Two rows of 3 mm balls run between the middle and inner members of a drawer-type slide, and one part is to space both rows. Widths are from the centreline, heights from the slide's back face.

- Ball centres: 12.96 mm either side, 7.31 mm high.
- The middle member below has a rib, 7.12 mm high over a 13.4 mm flat, that slopes down to 3.0 mm high at 10.9 mm from the centreline.
- The inner member's edges reach out to 11.93 mm; its web starts 10 mm high. A stop and a dimple hang from the web and run over the middle of the part; the stop reaches down to 8.08 mm high.
- With the slide drawn, 245 mm of length is left. The part must not be struck at its ends.
- Over the first 87.5 mm of the middle member, a catch and stops, up to 12 mm wide near their feet, stand on the rib.
- The balls go in before the members do, and must not fall inward.
- Yearly need: 20,000.

There is hardly any room between the two members, so the cage is thin strip that follows the rib: 0.46 mm galvanised DX51D, roll formed, with a 0.25 mm gap over the rib and as much under the inner member's stop. One channel holds both rows in step.

Its legs stand just outside the inner member's edges, 0.16 mm clear. Each has 20 square windows at 12 mm pitch, a row 228 mm long. The windows are 2.92 mm wide and the legs lie 0.4 mm inside the balls' middles. So a 3 mm ball is greased in from outside and cannot drop through, and the middle member then shuts it in.

The cage is 239.5 mm long, which leaves 3 mm at each end when the slide is drawn. Its front is cut out 12.4 mm wide and 87.5 mm long, so it straddles the catch and the stops on the rib. The windows lie close to the bends, so cams pierce them after forming.

The model, in CadQuery:

```python
"""Ball cage. The balls are greased into its seats from outside; they can't drop through, and the middle member shuts them in."""

from math import cos, radians, sin
import cadquery as cq

SLIDE_H = 40  # the slide's full width, across its outer member
INNER_L = 497
OUTER_T, RAIL_T = 1.21, 1.52  # 18 gauge outside, 16 gauge for the members that run out
RAIL_R = 1.25
STAGE = 250  # travel of each moving member
BALL = 3  # graded to each lot of raceways
RACE_R = BALL / 2 + 0.03
RACE_ANGLE = 20
MIDDLE_Z = 1.5
RIB_W = 13.4
RIB_Z, RIB_ANGLE = 5.6, 75  # the deep rib stiffens the open slide sideways
STOP_L = 10
STOP_SET = 25
DIMPLE_X = 305
CAGE_T, CAGE_GAP, CAGE_RIM, CAGE_FORK_W = 0.46, 0.25, 1.2, 12.4
SEAT, SEAT_SET = 2.92, 0.4  # the cage's windows are smaller than the balls, and lie inside their middles
RETAINER_PLAY = 3  # at each end when the slide is right out, so that no retainer takes the blow
INNER_BALLS, INNER_PITCH = 20, 12
CUSHION = 4  # the last of each stage, from the detent's seat to the stops
RACE_COS, RACE_SIN = cos(radians(RACE_ANGLE)), sin(radians(RACE_ANGLE))
RAIL_BEND = RAIL_R + RAIL_T
OUTER_ROW_Y = SLIDE_H / 2 - OUTER_T - RACE_R
OUTER_ROW_Z = MIDDLE_Z + RAIL_BEND + (RACE_R + RAIL_BEND) * RACE_SIN
INNER_ROW_Y = OUTER_ROW_Y - (2 * RACE_R + RAIL_T) * RACE_COS
INNER_ROW_Z = OUTER_ROW_Z + (2 * RACE_R + RAIL_T) * RACE_SIN
SLIDE_T = INNER_ROW_Z + RAIL_BEND + (RACE_R + RAIL_BEND) * RACE_SIN
RIB_TOP = RIB_Z + RAIL_T
RIB_COS, RIB_SIN = cos(radians(RIB_ANGLE)), sin(radians(RIB_ANGLE))
RIB_WALL = (RIB_Z - MIDDLE_Z - (RAIL_R + RAIL_BEND) * (1 - RIB_COS)) / RIB_SIN
RIB_FOOT = RIB_W / 2 + (RAIL_R + RAIL_BEND) * RIB_SIN + RIB_WALL * RIB_COS
CAGE_Y, CAGE_Z = INNER_ROW_Y - SEAT_SET - CAGE_T, RIB_TOP + CAGE_GAP
CAGE_LEG = INNER_ROW_Z + SEAT / 2 + CAGE_RIM - (MIDDLE_Z + RAIL_T + CAGE_GAP + 2 * CAGE_T)
CAGE_SECTION = [(RIB_W / 2, -RIB_ANGLE, RAIL_BEND + CAGE_GAP), (RIB_WALL, RIB_ANGLE, RAIL_R - CAGE_GAP - CAGE_T),
                (CAGE_Y - CAGE_T - RIB_FOOT, 90, CAGE_T), (CAGE_LEG, 0, 0)]
MIDDLE_X = RAIL_T  # behind the inner member's flange
HELD = STAGE - CUSHION
CAGE_L = INNER_L - MIDDLE_X - STAGE - 2 * RETAINER_PLAY
FRONT_SEAT = DIMPLE_X - MIDDLE_X - HELD
FRONT_STOP = FRONT_SEAT + STOP_SET
CAGE_FORK_L = FRONT_STOP + STOP_L / 2


def profile(steps, t):
    """The edge of a bent sheet that starts along x and lies between y = 0 and t."""
    edge = cq.Sketch()
    tips = []
    for face in (0, t):
        x, y, way = 0, face, 0
        for flat, angle, radius in steps:
            if flat:
                start = (x, y)
                x, y = x + flat * cos(radians(way)), y + flat * sin(radians(way))
                edge = edge.segment(start, (x, y))
            if angle:
                # signed radius: positive when the bend turns left
                r = radius + t - face if angle > 0 else -(radius + face)
                cx, cy = x - r * sin(radians(way)), y + r * cos(radians(way))
                middle, end = [(cx + r * sin(radians(a)), cy - r * cos(radians(a)))
                               for a in (way + angle / 2, way + angle)]
                edge = edge.arc((x, y), middle, end)
                (x, y), way = end, way + angle
        tips.append((x, y))
    return edge.segment(*tips).segment((0, 0), (0, t)).assemble()


cage = (
    cq.Workplane("YZ", origin=(0, 0, CAGE_Z))
    .placeSketch(profile(CAGE_SECTION, CAGE_T))
    .extrude(CAGE_L)
    .mirror("XZ", union=True)
)

windows = (
    cq.Workplane("XY", origin=(CAGE_L / 2, 0, INNER_ROW_Z))
    .rarray(INNER_PITCH, 2 * CAGE_Y + CAGE_T, INNER_BALLS, 2)
    .box(SEAT, 2 * CAGE_T, SEAT)
)
cage = cage.cut(windows)

# straddles the front detent and stop
fork = cq.Workplane("XY").box(2 * CAGE_FORK_L, CAGE_FORK_W, SLIDE_T, centered=(True, True, False))
cage = cage.cut(fork)

result = cage
```
